Grip for the two drive wheels of a 195 g toy robot on hard indoor floors; 400,000 a year.

The wheel's rim is a cylinder 16.6 across. From the wheel's open face, it runs from 0.3 to 3.8, where a flange 18.2 across stops the tyre. Sixteen small ribs on the rim stand 0.35 high. The axle must lie 10 to 10.3 above the floor. A fixed wall curves round the wheel at a radius of 10.5, and nothing may rub on it. Beyond the open face, a fixed plate lies 0.3 away.

Each wheel carries up to 1 N in play, and 40 N for ten seconds if somebody leans on the robot. The motor can put 38 mN m into it. The tyre must not creep round the rim or walk off it, must not mark floors, and has to go on by hand in a second or two.

Fitting by hand and holding without glue both point to an elastic ring. I mould it in TPE by injection: it grips like rubber, needs no curing, and its scrap can be used again.

The bore is 16.2 across, 2.5 % under the rim. That stretches on easily and keeps a steady squeeze. In play a tyre carries 1 N, so the floor can drag at it with about 1 N, or 10 mN m. Stretched 5 % over the rim's ribs, a TPE of 3 MPa presses on them with about 6 N in all, and at a friction of 0.5 that holds 25 mN m. The ribs sink in too little to lock it, though. If a hand holds the tyre against the motor's full 38 mN m, which is 3.7 N at the tread, it may slip round the rim; that must be tried on the first tyres. The bore needs no matching grooves, and the tyre can go on at any angle.

The outside is moulded 19.5 across and the rubber is 1.7 thick. The ribs' crests lie on a circle 17.3 across, and a straight line from one crest to the next still passes 0.18 above the rim. The stretched tyre therefore rides on the ribs, which sink less than 0.1 into it. It grows to about 20.4, which sets the axle at 10.2 and leaves about 0.3 to the curved wall. Moulded 20 across, it would grow to about 20.9. That would set the axle at 10.4, over the limit of 10.3, and leave under 0.1 to the curved wall, so it could rub there.

It is 3.6 wide, from 0.2 inside the wheel's open face to the flange. The plate beyond that face is thus 0.5 away. Both outer edges are rounded by 0.6, so that they slide rather than catch when the robot turns on the spot.

The model, in build123d:

```python
"""Tyre."""

from build123d import *

WHEEL_R = 9.75  # as moulded; on the rim's ribs it grows to 10.2
RIM_R = 8.3
TYRE_W = 3.8
TYRE_STRETCH = 0.025


def oblong(x0, x1, y0, y1, r=0):
    return [(x, y, r) if r else (x, y) for x, y in ((x0, y0), (x1, y0), (x1, y1), (x0, y1))]


with BuildPart() as tyre:
    with BuildSketch(Plane.XZ) as section:
        Polygon(*oblong(RIM_R * (1 - TYRE_STRETCH), WHEEL_R, 0.2, TYRE_W), align=None)
        fillet(section.vertices().group_by(Axis.X)[-1], 0.6)
    revolve(axis=Axis.Z)

result = tyre.part
```
